This piece positions the blades of a 9 mm potato grid and locates the whole grid on its machine. Datum: its face against the machine's stand, depth counted the way the sticks travel.

Two M8 rod ends, 130 mm apart on one diagonal, carry the grid; it is slid on by hand. On the other diagonal, also 130 mm apart, two M4 screws go through into a cover frame, 112 mm square. Their heads, 8 mm wide and 3.1 mm high, are on the stand's side: the lower one lies in a recess in the stand, 9.5 mm wide and 4 mm deep, and the upper one is clear above the stand.

The frame's joint face is at 3 mm depth. Inside it is a recess 89.6 mm square, ending at a lip at 9.5 mm. The blades press on that lip, and wing nuts on the rod ends hold the frame from behind, so this piece takes none of the cutting load.

There are 8 blades each way at 9 mm pitch, 0.6 mm thick. Their end tangs are 88 mm overall and lie from 7.1 to 9.5 mm deep. The opening must be 81 mm square, to match the trough before it.

Wet, salty, in contact with food. Keep it light. 3,000 a year.

The job is position, not strength, and weight counts, so it is a gravity die casting in A356 aluminium.

A 3 mm flange, 112 mm square, lies against the stand and carries the frame. From it rises a ring 89 mm square that enters the recess with 0.3 mm all round. The ring ends at 9.0 mm, 0.5 mm short of the lip, so the frame seats on the flange alone and doesn't rock between two faces.

The blade slits are 0.7 mm wide and sawn straight across the ring after casting, since a die can't form them that thin. Their floors are at 6.6 mm, 0.5 mm clear of the tangs, so the blades don't hold the joint open.

The rod holes are 8.1 mm, close enough to locate the grid, with a chamfer to find the rod ends. The screw holes are 4.5 mm. The 81 mm window widens by 3° per side behind a chamfered entry, which frees the core and the sticks.

The part in CadQuery (millimetres):

```python
"""Medium holder."""

from math import sqrt
import cadquery as cq

ROD_Y = 65
WINDOW = 81  # the square that the blades span
WINDOW_R = 8
FRAME = 112
FRAME_R = 10
CELLS = {"fine": 12, "medium": 9, "coarse": 6}  # sold as the 7, 9 and 13 mm cuts
FLANGE = 3
RING = 4
ROOT_R = 0.5
LEAD_IN = 0.7
BLADE_T = {"fine": 0.5, "medium": 0.6, "coarse": 0.8}  # fewer blades share a coarser grid's load
BLADE_H = 11
TANG_H, BACK_Z, SLIT_PLAY = 2.4, 9.5, 0.1  # a blunt tang at each end lies in a sawn slit and bears on the frame's lip
SEAT_RELIEF = 0.5  # the holder seats by its flange alone: its ring stays clear of the lip, and the slit floors of the tangs
RING_Z, SLIT_Z = BACK_Z - SEAT_RELIEF, BACK_Z - TANG_H - SEAT_RELIEF
CORNER = ROD_Y / sqrt(2)
ROD_HOLES, SCREW_HOLES = [(CORNER, CORNER), (-CORNER, -CORNER)], [(CORNER, -CORNER), (-CORNER, CORNER)]
ROD_FIT = 8.1
SCREW_CLEAR = 4.5
DRAFT, CORE_DRAFT = 2, 3


def blade_places(size):
    return [WINDOW * (k / CELLS[size] - 0.5) for k in range(1, CELLS[size])]


def rounded_block(side, radius, z, height, taper):
    profile = cq.Sketch().rect(side, side).vertices().fillet(radius)
    return cq.Workplane("XY", origin=(0, 0, z)).placeSketch(profile).extrude(height, taper=taper)


def holder_casting():
    """A flange with a raised ring. z runs the way the sticks go, from the face against the stand."""
    flange = rounded_block(FRAME, FRAME_R, 0, FLANGE, DRAFT)
    ring = rounded_block(WINDOW + 2 * RING, WINDOW_R + RING, FLANGE, RING_Z - FLANGE, DRAFT)
    ring = ring.faces(">Z").edges().fillet(ROOT_R)
    reach = WINDOW / 2 + RING + 1
    root = cq.selectors.BoxSelector(
        (-reach, -reach, FLANGE - 0.1), (reach, reach, FLANGE + 0.1), boundingbox=True
    )
    window = rounded_block(WINDOW, WINDOW_R, LEAD_IN, RING_Z, -CORE_DRAFT)
    lead_in = rounded_block(WINDOW + 2 * LEAD_IN, WINDOW_R + LEAD_IN, 0, LEAD_IN, 45)
    return flange.union(ring).edges(root).fillet(ROOT_R).cut(window).cut(lead_in)


size = "medium"

slit = BLADE_T[size] + SLIT_PLAY
slit_plane = cq.Workplane("XY", origin=(0, 0, SLIT_Z))
slits_y = slit_plane.pushPoints([(at, 0) for at in blade_places(size)]).rect(slit, 2 * FRAME).extrude(BLADE_H)
slits_x = slit_plane.pushPoints([(0, at) for at in blade_places(size)]).rect(2 * FRAME, slit).extrude(BLADE_H)

holder = (
    holder_casting()
    .cut(slits_y)
    .cut(slits_x)
    .copyWorkplane(cq.Workplane("YX"))  # drilled from the flange's flat face
    .pushPoints(ROD_HOLES)
    .cskHole(ROD_FIT, ROD_FIT + 2 * LEAD_IN, 90)
    .copyWorkplane(cq.Workplane("YX"))
    .pushPoints(SCREW_HOLES)
    .hole(SCREW_CLEAR)
)

result = holder
```
